One manifold connects a press brake's valves; 300 a year. Pump 22 l/min, 210 bar; the falling ram returns 30 l/min.

Datum: pump end, middle of lower edge; x along, y forward, z up.

**Top:** relief valve at x 40 (P 0,0; T 0,-35; X 0,22; M10 at ±27, -40 and 14); ISO 4401 size 10 valve at x 140; counterbalance cartridge at 233,25.
**Rear:** poppet cartridge at x 256, z 45. Both cartridges: 7/8-14, size 10.
**Pump end:** inlet G1/2, z 75.
**Front:** cylinder tops G1/2 at x 138, z 60; rod sides G1/2 at x 233, z 22; gauge G1/4 at x 40, z 95.
**Far end:** pilot G1/4 at y -10, z 45.
**Below:** tank top, returns under both T ports, M10 screws at x 100 and 182, y ±45.

**Circuit:** B feeds the cylinder tops; A feeds pilot, poppet nose and counterbalance side port; the rod sides join the other two cartridge ports. Room: 320 x 135 x 130.

Every passage can be a straight drilling, so the block is C45 bar, faced on six sides to 290 x 120 x 115 mm. Steel holds the threads at 210 bar.

Passages that must cross lie on separate levels. The pump line runs at z = 75 and the cylinder tops leave at 60. A runs at 45 and leaves at the far end, and the rod sides cross beneath it at 22. Most upright drillings are 10 mm, where the pump's 22 l/min flows at 4.7 m/s and the falling ram's 30 l/min at 6.4. Where a linking drilling breaks out of a face, it is tapped G1/4 and plugged. Three more tapped points, on pump line, A and return, serve for testing.

Both returns go straight down into the tank, each sealed by an O-ring in the underside. The four fixing screws are sunk 1 mm below the top, because the directional valve partly covers them.

The part in FreeCAD (millimetres):

```python
"""Valve block. Its origin is the middle of the lower edge of its inlet end. Passages are drawn without drill points."""

import math
import FreeCAD as App
import Part
from FreeCAD import Vector

SIDES = (-1, 1)  # the two signs, for the corners of a pattern
O_RING_SEAT = 0.76  # depth of a groove in a face, in cords
BLOCK_L = 290
BLOCK_W = 120
BLOCK_H = 115
BLOCK_HOLES = [(x, y) for x in (100, 182) for y in (-45, 45)]
RELIEF_X, NG10_X = 40, 140
NG10_PORTS = {"P": (-16.7, 0), "A": (-1.6, -10.3), "B": (-1.6, 10.3), "T": (9.5, -23.8)}  # ISO 4401 NG10, from the middle of its screws
RELIEF_PORTS = {"P": (0, 0), "T": (0, -35), "X": (0, 22)}
RELIEF_HOLES = [(x, y) for x in (-27, 27) for y in (-40, 14)]
RETURNS = [(RELIEF_X, RELIEF_PORTS["T"][1]), (NG10_X + NG10_PORTS["T"][0], NG10_PORTS["T"][1])]
P_GALLERY_Z, CARTRIDGE_Z, APPROACH_X, SIDE_GALLERY_Y, RETURN_PLUG_Z = 75, 45, 256, -41, 35
TEST_PORTS = [(70, P_GALLERY_Z), (210, CARTRIDGE_Z)]
BALANCE_Y, BALANCE_SIDE_Z = 25, BLOCK_H - 19  # the counterbalance cavity in the top face, and its side port
PRESS_PORT, LIFT_PORT, GAUGE_PORT = (NG10_X + NG10_PORTS["B"][0], 60), (233, 22), (RELIEF_X, 95)  # on the front face
G14, G12 = 13.16, 20.96  # pipe threads
NG10_PITCH = (46, 54)
METRIC = {3: (0.5, 3.4, 5.5, 6.5, 5.5, 2, 2.4), 4: (0.7, 4.5, 7, 8, 7, 2.8, 3.2), 5: (0.8, 5.5, 8.5, 10, 8, 3.5, 4.7), 6: (1, 6.6, 10, 11, 10, 4, 5.2),
          8: (1.25, 9, 13, 15, 13, 5.3, 6.8), 10: (1.5, 11, 16, 18, 16, 6.4, 8.4), 12: (1.75, 13.5, 18, 20, 18, 7.5, 10.8),
          16: (2, 17.5, 24, 26, 24, 10, 14.8), 20: (2.5, 22, 30, 33, 30, 12.5, 18), 24: (3, 26, 36, 40, 36, 15, 21.5)}
PITCH, CLEAR, COUNTERBORE = ({d: row[k] for d, row in METRIC.items()} for k in (0, 1, 3))
CAVITY_10, CAVITY_STEPS = 22.23, ((20.4, 24), (15.87, 36))  # 7/8-14; diameter and depth of its bores
PITCH |= {G14: 1.337, G12: 1.814}
TURN = {"x": App.Rotation(Vector(1, 1, 1), 120), "y": App.Rotation(Vector(1, 0, 0), -90), "z": App.Rotation()}  # from z to each axis

tools = []  # what is cut from the block, in order


def grid(du, dv, u=0, v=0):
    """The corners of a rectangle du x dv about (u, v)."""
    return [(u + i * du / 2, v + j * dv / 2) for i in SIDES for j in SIDES]


def shifted(places, u, v):
    return [(a + u, b + v) for a, b in places]


def boss(axis, d, start, end, place):
    """A cylinder along an axis; place is its other two coordinates, in the order x, y, z."""
    u, v = place
    low = min(start, end)
    base = {"x": Vector(low, u, v), "y": Vector(u, low, v), "z": Vector(u, v, low)}[axis]
    cylinder = Part.makeCylinder(d / 2, abs(end - start))
    cylinder.Placement = App.Placement(base, TURN[axis])
    return cylinder


def bore(axis, d, start, end, places):
    tools.extend(boss(axis, d, start, end, place) for place in places)


def tapped(axis, d, face, depth, places):
    """Blind threads; the core hole runs three pitches on. depth has the sign of the way in."""
    bore(axis, d, face, face + depth, places)
    bore(axis, round(d - PITCH[d], 1), face, face + depth + math.copysign(3 * PITCH[d], depth), places)


def counterbored(axis, d, face, back, places):
    """Holes from face to back that sink a cap screw's head 1 under the face."""
    bore(axis, CLEAR[d], face, back, places)
    bore(axis, COUNTERBORE[d], face, face + math.copysign(d + 1, back - face), places)


def o_ring_grooves(axis, inner, cord, face, way, places):
    """Grooves in a face for O-rings inner x cord; way is the sign of the way in."""
    bottom = face + way * round(O_RING_SEAT * cord, 1)
    for place in places:
        ring = boss(axis, inner + 2 * cord, face, bottom, place)
        tools.append(ring.cut(boss(axis, inner - 2, face, bottom, place)))


front, lift = BLOCK_W / 2, LIFT_PORT[0]
ng10 = {name: (NG10_X + x, y) for name, (x, y) in NG10_PORTS.items()}
approach, balance, risers = [(APPROACH_X, CARTRIDGE_Z)], [(lift, BALANCE_Y)], [(lift, SIDE_GALLERY_Y), (lift, ng10["A"][1])]

manifold = Part.makeBox(BLOCK_L, BLOCK_W, BLOCK_H, Vector(0, -front, 0))
counterbored("z", 10, BLOCK_H, 0, BLOCK_HOLES)
tapped("z", 6, BLOCK_H, -14, grid(*NG10_PITCH, NG10_X))  # NG10 subplate
tapped("z", 10, BLOCK_H, -18, shifted(RELIEF_HOLES, RELIEF_X, 0))
# Pump line, to both valves; both returns go straight down
bore("x", 12, 0, ng10["P"][0] + 6, [(0, P_GALLERY_Z)])
tapped("x", G12, 0, 15, [(0, P_GALLERY_Z)])
bore("z", 10, P_GALLERY_Z, BLOCK_H, [ng10["P"], (RELIEF_X, 0)])
bore("z", 10, 0, BLOCK_H, RETURNS)
o_ring_grooves("z", 25, 3.5, 0, 1, RETURNS)
# B to the cylinder tops
bore("z", 10, PRESS_PORT[1], BLOCK_H, [ng10["B"]])
bore("y", 12, ng10["B"][1] - 6, front, [PRESS_PORT])
# A along the block, and out of its end to the prefill valves' pilots; the gallery of the rod sides crosses under it
bore("z", 10, CARTRIDGE_Z, BLOCK_H, [ng10["A"]])
bore("x", 11, ng10["A"][0] - 6, BLOCK_L, [(ng10["A"][1], CARTRIDGE_Z)])
bore("y", 12, SIDE_GALLERY_Y - 6, front, [LIFT_PORT])
tapped("y", G12, front, -15, [PRESS_PORT, LIFT_PORT])
# Approach valve: the rod sides at its side, A at its nose
bore("y", CAVITY_10, -front, 13 - front, approach)  # cavity 10
for d, depth in (*CAVITY_STEPS, (10, front + ng10["A"][1])):
    bore("y", d, -front, depth - front, approach)
bore("x", 9, lift - 9, BLOCK_L, [(SIDE_GALLERY_Y, CARTRIDGE_Z)])
bore("z", 10, LIFT_PORT[1], BLOCK_H, risers[:1])
tapped("x", G14, BLOCK_L, -13, [(ng10["A"][1], CARTRIDGE_Z), (SIDE_GALLERY_Y, CARTRIDGE_Z)])
# Counterbalance valve: the rod sides at its nose (port 1), A at its side (port 2), whence its check lets the ram be lifted
bore("z", CAVITY_10, BLOCK_H, BLOCK_H - 13, balance)  # cavity 10
for d, depth in (*CAVITY_STEPS, (10, BLOCK_H - LIFT_PORT[1])):
    bore("z", d, BLOCK_H, BLOCK_H - depth, balance)
bore("y", 9, ng10["A"][1] - 9, front, [(lift, BALANCE_SIDE_Z)])
bore("z", 10, CARTRIDGE_Z, BLOCK_H, risers[1:])
tapped("z", G14, BLOCK_H, -13, risers)
# The relief valve's pilot, to the gauge and the remote adjuster
bore("z", 5, GAUGE_PORT[1], BLOCK_H, [(RELIEF_X, RELIEF_PORTS["X"][1])])
bore("y", 6, RELIEF_PORTS["X"][1] - 3, front, [GAUGE_PORT])
tapped("y", G14, front, -13, [GAUGE_PORT, (lift, BALANCE_SIDE_Z)])
# Test points on the pump line, on A and on the return
for port, gallery in zip(TEST_PORTS, "PA"):
    bore("y", 6, -front, ng10[gallery][1], [port])
tapped("y", G14, -front, 13, TEST_PORTS)
bore("x", 6, 0, RELIEF_X, [(RELIEF_PORTS["T"][1], RETURN_PLUG_Z)])
tapped("x", G14, 0, 13, [(RELIEF_PORTS["T"][1], RETURN_PLUG_Z)])

for tool in tools:
    manifold = manifold.cut(tool)

result = manifold
Part.show(result)
```
